Open sample tubes stand under the greased clutches of an eight-channel hand tool. This plate lies between them and steadies the turning spindles. The datum is the row's middle on its underside, height upward.

- Eight spindles, 5.95 mm across, at 9 mm pitch, turning at 60 rpm with about 1 N of side force each.
- Clutch rings 8 mm across begin at height 3.5. What they shed must be caught, with room for a 1 mm felt strip under them.
- 4 mm rods slide 8 mm, at (±27, −8) and (±18, 8).
- Four spacers at (±37.5, ±11) end at height 8, with 4.95 mm spigots 1 long and M3 threads.
- The cover below is 84.9 × 32.9 mm inside, and needs M2.5 threads at (0, ±12.5).
- A 1.5 mm hex key must pass at (±13, ±13.8).
- Nothing may stand out below.
- 500 a year.

Spindles and rods both slide here above open tubes, so I want bearings that need no oil. Acetal does that by itself, and the plate is milled from sheet without separate bushes.

It is 84.4 × 32.4 mm and 8 mm thick. A trough 9 mm wide runs along the row and leaves a 2 mm floor. The clutch rings turn inside it with 0.5 mm at each side, so what they throw off hits a wall. The felt lies on the floor and ends 0.5 mm under the rings.

The spindle holes are 6.1 mm, a clearance of 0.15 mm. The rods run through the full 8 mm beside the trough in 4.1 mm holes, which gives them length to resist tilting. About 1.4 mm of wall remains between them and the trough.

Shallow seats take the spacers' spigots and place the plate. The M3 screws are countersunk from below, so the cover can lie flat. Four 2.5 mm holes let the key through.

The model, in FreeCAD:

```python
"""Guide plate."""

import FreeCAD as App
import Part
from FreeCAD import Vector

PITCH, CHANNELS = 9, 8  # one column of an ANSI/SLAS 96-place rack
ROW = [(k - (CHANNELS - 1) / 2) * PITCH for k in range(CHANNELS)]
COVER_SCREW, COVER_SCREW_SPAN = 2.5, 25
GUIDE_T = 8
GUIDE_SIZE = (84.4, 32.4, 4)
GUIDE_FLOOR, GUIDE_SLOT, GUIDE_HOLE = 2, 9, 6.1  # the slot catches what the clutches shed
GUIDE_ACCESS = 2.5  # lets a 1.5 mm hex key through to the screws above the plate
BRIDGE_SCREWS = (26, 27.6)
SPACER_SPAN = (75, 22)
SPACER_SPIGOT = (5, 1)
SPACER_SEAT = 1.2
ROD_Y = 8
NEAR_RODS = 54
FAR_RODS = 36
ROD_HOLE = 4.1
LEAD_IN = 0.3
SUNK_HEAD = 2.24  # ISO 10642, in diameters
CLEARANCE = {2: 2.2, 2.5: 2.9, 3: 3.4, 4: 4.5, 5: 5.5}


def grid(dx, dy, x=0, y=0):
    return [(x + i * dx / 2, y + j * dy / 2) for i in (-1, 1) for j in (-1, 1) if (dx or i > 0) and (dy or j > 0)]


def bore(d, depth):
    """A plain hole that goes down from the origin."""
    return Part.makeCylinder(d / 2, depth, Vector(0, 0, -depth))


def led_in(d, depth):
    """A hole with a chamfered mouth."""
    return bore(d, depth).fuse(Part.makeCone(d / 2, d / 2 + LEAD_IN, LEAD_IN, Vector(0, 0, -LEAD_IN)))


def countersink(d, depth):
    """Clearance hole and seat for an ISO 10642 head, going up from the origin."""
    head = SUNK_HEAD * d / 2
    return Part.makeCylinder(CLEARANCE[d] / 2, depth).fuse(Part.makeCone(head, 0, head))


def slot(span, width, height, z):
    """A round-ended slot along x, centred on the z axis."""
    x, r = span / 2, width / 2
    outline = [
        Part.LineSegment(Vector(-x, -r, z), Vector(x, -r, z)),
        Part.Arc(Vector(x, -r, z), Vector(x + r, 0, z), Vector(x, r, z)),
        Part.LineSegment(Vector(x, r, z), Vector(-x, r, z)),
        Part.Arc(Vector(-x, r, z), Vector(-x - r, 0, z), Vector(-x, -r, z)),
    ]
    return Part.Face(Part.Wire([c.toShape() for c in outline])).extrude(Vector(0, 0, height))


RODS = grid(NEAR_RODS, 0, y=-ROD_Y) + grid(FAR_RODS, 0, y=ROD_Y)
SPACERS = grid(*SPACER_SPAN)
COVER_SCREWS = grid(0, COVER_SCREW_SPAN)
SHANKS = [(x, 0) for x in ROW]

length, width, corner = GUIDE_SIZE
plate = Part.makeBox(length, width, GUIDE_T, Vector(-length / 2, -width / 2, 0))
plate = plate.makeFillet(corner, [e for e in plate.Edges if e.BoundBox.ZLength > GUIDE_T / 2])
plate = plate.cut(slot(ROW[-1] - ROW[0], GUIDE_SLOT, GUIDE_T, GUIDE_FLOOR))

holes = [Part.makeCylinder(COVER_SCREW / 2, GUIDE_T, Vector(x, y, 0)) for x, y in COVER_SCREWS]
holes += [Part.makeCylinder(GUIDE_ACCESS / 2, GUIDE_T, Vector(x, y, 0)) for x, y in grid(*BRIDGE_SCREWS)]
holes += [countersink(3, GUIDE_T).translated(Vector(x, y, 0)) for x, y in SPACERS]
for places, top, d, depth in ((SHANKS, GUIDE_FLOOR, GUIDE_HOLE, GUIDE_FLOOR), (RODS, GUIDE_T, ROD_HOLE, GUIDE_T), (SPACERS, GUIDE_T, SPACER_SPIGOT[0], SPACER_SEAT)):
    holes += [led_in(d, depth).translated(Vector(x, y, top)) for x, y in places]
for hole in holes:
    plate = plate.cut(hole)

result = plate.removeSplitter()
Part.show(result)
```
